This hollow shaft joins a frameless motor's rotor to a reducer's input in a robot wrist, turns at up to 4800 rpm with 2.5 N m at peak, and is needed 400 times a year. From its front face, where the reducer's input has a 22 mm pilot 2 mm long and four M3 threads on a 30.5 mm circle, it carries a 40 x 50 x 6 mm bearing at 0 to 6 mm, which also takes thrust, the rotor ring of 40 mm bore at 13.5 to 29.5 mm, a 20 x 32 x 7 mm bearing at 34 to 41 mm, a 1.2 N m brake's hub of 20 mm bore with flats 19 mm apart at 44.5 to 56.5 mm, and an encoder ring of 20 mm bore and 2 mm width behind that. A 16 mm cable tube turns slowly inside it, with a 22 mm shaft seal at 2.5 to 5.5 mm keeping grease from the brake.

Everything sits on one axis, so the shaft is turned in one piece from 42CrMo4, and its bearing journal and tail are ground 0.02 mm over size for press fits.

A 43 mm shoulder behind the front bearing takes the thrust; the reducer's input shuts the bearing in from the other side. The rotor is bonded on a seat of 39.96 mm, against the same collar.

The bore is 17 mm, which leaves 0.5 mm round the cable tube. At the front it opens to 22 mm for the seal and the pilot.

Four M3 screws go in from the rear, with their heads sunk 10.5 mm into the step behind the rotor. At peak each has to hold only 2.5 / 0.01525 / 4 = 41 N by friction.

Two flats on the tail drive the brake, and need no key. The wall there is 1.0 mm, the thinnest place, but 1.2 N m causes only about 2 MPa of shear in it.

The part in CadQuery (millimetres):

```python
"""Small rotor shaft. Its front face lies at z = 26.5, and its tail points up and ends at z = 85."""

import cadquery as cq

PILOT = 2  # depth of an output's pilot
FIT = 0.04
TIGHT = 0.02
EASE = 0.5  # lead-in chamfers

depth, floor = 29.5, 6
in_pcd, in_screw, journal, front_bearing, seal = 30.5, 25, 40, (50, 6), (22, 3)
stack, coils, rotor = 12, 22, 40
tail, flats, hollow, rear_t, brake = 20, 19, 17, 8, 12
SHOULDER_T = 3
SEAL_UP = 2.5
INNER_SCREWS = 4
INPUT_GRIP = 6
RING_T, RING_GAP = 2, 0.5  # encoder rings, their distance from the reader
CLEAR, SINK = 3.4, 6.2  # M3

# heights in a drive, from the seat of its reducer's flange
in_z = depth + floor
front_z = in_z - SHOULDER_T - front_bearing[1]
in_d = journal + 3
seal_z = front_z + SEAL_UP
in_head_z = front_z + in_screw - INPUT_GRIP
stack_z = in_z + 1.5 + (coils - stack) / 2
rear_z = in_z + coils + 5
brake_z = rear_z + rear_t
bearing_z, flats_z = rear_z - PILOT, brake_z + RING_GAP
reader_z = brake_z + brake
tail_end = reader_z + RING_GAP + RING_T


def eased(points):
    """The (diameter, z) corners of a turned section, anticlockwise, as (radius, z) with every outer corner chamfered."""
    corners, out = [cq.Vector(d / 2, z) for d, z in points], []
    for before, corner, after in zip(corners[-1:] + corners, corners, corners[1:] + corners[:1]):
        a, b = corner - before, after - corner
        size = min(EASE, a.Length / 4, b.Length / 4)
        outer = a.normalized().cross(b.normalized()).z > 0.9 and corner.x > 0
        out += [corner - a.normalized() * size, corner + b.normalized() * size] if outer else [corner]
    return [(round(p.x, 3), round(p.y, 3)) for p in out]


# The front bearing's inner ring is shut in between its shoulder and the reducer's input.
rotor_z, step_z, shoulder, seal_top = stack_z - 2, stack_z + stack + 2, in_z - SHOULDER_T, seal_z + seal[1]
section = eased([
    (seal[0], front_z), (journal + TIGHT, front_z), (journal + TIGHT, shoulder), (in_d, shoulder),
    (in_d, rotor_z), (rotor - FIT, rotor_z), (rotor - FIT, step_z), (tail + 3.4, step_z),
    (tail + 3.4, bearing_z), (tail + TIGHT, bearing_z), (tail + TIGHT, tail_end),
    (hollow, tail_end), (hollow, seal_top), (seal[0], seal_top),
])

shaft = (
    cq.Workplane("XZ")
    .polyline(section)
    .close()
    .revolve(360, (0, 0, 0), (0, 1, 0))
    .copyWorkplane(cq.Workplane("XY", origin=(0, 0, step_z)))
    .polarArray(in_pcd / 2, 0, 360, INNER_SCREWS)
    .cboreHole(CLEAR, SINK, step_z - in_head_z)
)

# two flats drive the brake's hub
flat_y = (flats / 2 + tail) / 2
flat_cuts = (
    cq.Workplane("XY", origin=(0, 0, flats_z))
    .pushPoints([(0, -flat_y), (0, flat_y)])
    .rect(tail, tail - flats / 2)
    .extrude(tail_end - flats_z)
)

result = shaft.cut(flat_cuts)
```
